This pinion passes a small stepper motor's torque to the first gear of a filament extruder.

- Mating gear: module 0.5, 20° pressure angle. The pinion has ten teeth, a 6 mm tip diameter and at most 4 mm of width.
- Shaft end: 2.016 ±0.002 mm, 4 mm long, plain and ground. It starts at a shoulder 4 mm across, with a 0.3 mm radius in the corner.
- Torque 0.1 N m in both directions, which is 40 N at the pitch circle, with frequent reversals.
- It goes on after the motor is closed and must not work loose.
- Up to 110 °C, little or no grease.
- 100,000 a year.

With a root circle of only 3.75 mm there is no room for a set screw or key, so the pinion is bonded on with a high-temperature retaining compound. A 2.02 mm reamed bore (H6) leaves 0.865 mm of metal under the roots and slides on with 0.002 to 0.012 of play. At 15 MPa when hot, the compound holds 15 x π x 2² / 2 x 3.6 = 339 N mm against the 100 needed. Bore and shaft end are degreased first. The compound goes into the bore, not on the shaft, so that the surplus comes out at the tip and not toward the motor's bearing.

Brass C360 is turned and hobbed quickly, and runs well with little grease. By the Lewis formula, with a form factor of 0.2, the tooth root sees 40 / (4 x 0.5 x 0.2) = 100 MPa from the load. C360 bears about 140 MPa of reversed stress, so the roots come to 100 / 140 = 0.71, where 1 is the limit.

A press fit would hold the torque too, but not spare the teeth. A 2.0 mm bore (H6) would be 0.008 to 0.018 tight, less 0.002 that pressing smooths away. At the loosest this gives about 115 MPa, and at the tightest it would give 115 x 0.016 / 0.006 = 307 MPa if the brass stayed elastic. But it yields at about 310 MPa of tension, so some 0.6 of the 0.875 mm wall would give way, and about 230 MPa of steady tension would stay at the roots. C360 breaks at about 400, so they would come to 100 / 140 + 230 / 400 = 1.29, and the teeth of a tight pinion could crack in use.

Ten teeth with a 6 mm tip leave no profile shift, so the hob undercuts the roots; the flank follows that curve below the involute. The teeth are 0.03 thinner for backlash.

A 0.3 chamfer at the bore's inner end clears the shaft's corner radius, so the pinion seats on the shoulder. The outer ends of the teeth slope by 0.3 mm at the tip.

CAD program (OpenSCAD, mm):

```openscad
// Pinion.

$fn = 96;

LEAD_IN = 0.3;
MODULE = 0.5;
PINION_TEETH = 10;
PRESSURE_ANGLE = 20;
BACKLASH = 0.03;
PINION_W = 4;
PINION_BORE = 2.02;  // slides on the shaft end, and is bonded there
CROWN_D = 3.6;  // the teeth's outer ends slope
CROWN_H = 0.3;
eps = 0.01;

pitch_r = MODULE * PINION_TEETH / 2;
base_r = pitch_r * cos(PRESSURE_ANGLE);
root_r = pitch_r - 1.25 * MODULE;
tip_r = pitch_r + MODULE;
step = 360 / PINION_TEETH;

// The point (x, y), turned about the origin.
function turned(x, y, degrees) =
    [x * cos(degrees) - y * sin(degrees), x * sin(degrees) + y * cos(degrees)];

// One flank from root to tip, for the tooth on +x: the hob's undercut, then the involute.
function pinion_flank() =
    let (half = (PI * MODULE - 2 * BACKLASH) / 4,
         corner = half + 1.25 * MODULE * tan(PRESSURE_ANGLE),
         deg = 180 / PI)
    [for (share = [0, 0.05, 0.15, 0.3, 0.45, 0.6, 0.8, 1])
        let (r = root_r + share * (tip_r - root_r),
             roll = acos(min(base_r / r, 1)),
             involute = (half / pitch_r + tan(PRESSURE_ANGLE) - tan(roll)) * deg - PRESSURE_ANGLE + roll,
             side = sqrt(max(r * r - root_r * root_r, 0)),
             undercut = (corner + side) / pitch_r * deg - atan(side / root_r))
        turned(r, 0, r > base_r ? min(involute, undercut) : undercut)];

// Chord length along the points p, up to point i.
function knot(p, i) = i == 0 ? 0 : knot(p, i - 1) + norm(p[i] - p[i - 1]);

// Divided difference of order n, from point i in direction s.
function difference_of(p, t, i, n, s) =
    n == 0 ? p[i]
    : (difference_of(p, t, i + s, n - 1, s) - difference_of(p, t, i, n - 1, s)) / (t[i + n * s] - t[i]);

// Slope at an end of the curve, from the cubic through its four nearest points.
function end_slope(p, t, i, s) =
    difference_of(p, t, i, 1, s)
    + difference_of(p, t, i, 2, s) * (t[i] - t[i + s])
    + difference_of(p, t, i, 3, s) * (t[i] - t[i + s]) * (t[i] - t[i + 2 * s]);

// Slopes that make the curvature continuous, refined round by round.
function slopes(p, t, m, rounds = 24) =
    rounds == 0 ? m
    : slopes(p, t, [for (i = [0 : len(p) - 1])
        i == 0 || i == len(p) - 1 ? m[i]
        : let (a = t[i] - t[i - 1], b = t[i + 1] - t[i])
          (3 * (b / a * (p[i] - p[i - 1]) + a / b * (p[i + 1] - p[i])) - b * m[i - 1] - a * m[i + 1])
          / (2 * (a + b))], rounds - 1);

// A smooth curve through the points p, with n segments between neighbours.
function spline(p, n = 4) =
    let (last = len(p) - 1,
         t = [for (i = [0 : last]) knot(p, i)],
         m = slopes(p, t, [for (i = [0 : last])
             i == 0 ? end_slope(p, t, 0, 1) : i == last ? end_slope(p, t, last, -1) : [0, 0]]))
    [for (i = [0 : last - 1], k = [0 : n - 1])
        let (u = k / n, v = 1 - u, h = t[i + 1] - t[i])
        p[i] * (1 + 2 * u) * v * v + p[i + 1] * u * u * (3 - 2 * u)
        + h * (m[i] * u * v * v - m[i + 1] * u * u * v),
     p[last]];

// Points inside an arc about the origin, without its ends.
function arc(r, from, to, n = 4) =
    [for (k = [1 : n - 1]) turned(r, 0, from + (to - from) * k / n)];

flank = spline(pinion_flank());
last = len(flank) - 1;
root_angle = atan2(flank[0][1], flank[0][0]);
tip_angle = atan2(flank[last][1], flank[last][0]);

// One tooth and the root after it
tooth = concat(
    [for (p = flank) [p[0], -p[1]]],
    arc(tip_r, -tip_angle, tip_angle),
    [for (i = [last : -1 : 0]) flank[i]],
    arc(root_r, root_angle, step - root_angle)
);

module pinion() {
    out = MODULE * (PINION_TEETH + 2) - CROWN_D / 2;
    difference() {
        linear_extrude(PINION_W)
            polygon([for (k = [0 : PINION_TEETH - 1], p = tooth) turned(p[0], p[1], k * step)]);

        // Bore, with its lead-in
        translate([0, 0, -eps])
            cylinder(d = PINION_BORE, h = PINION_W + 2 * eps);
        translate([0, 0, -eps])
            cylinder(r1 = PINION_BORE / 2 + LEAD_IN + eps, r2 = PINION_BORE / 2 - eps, h = LEAD_IN + 2 * eps);

        // Sloping ends of the teeth
        rotate_extrude()
            polygon([
                [CROWN_D / 2, PINION_W],
                [out, PINION_W - 2 * CROWN_H],
                [out, PINION_W + eps],
                [CROWN_D / 2, PINION_W + eps]
            ]);
    }
}

pinion();
```
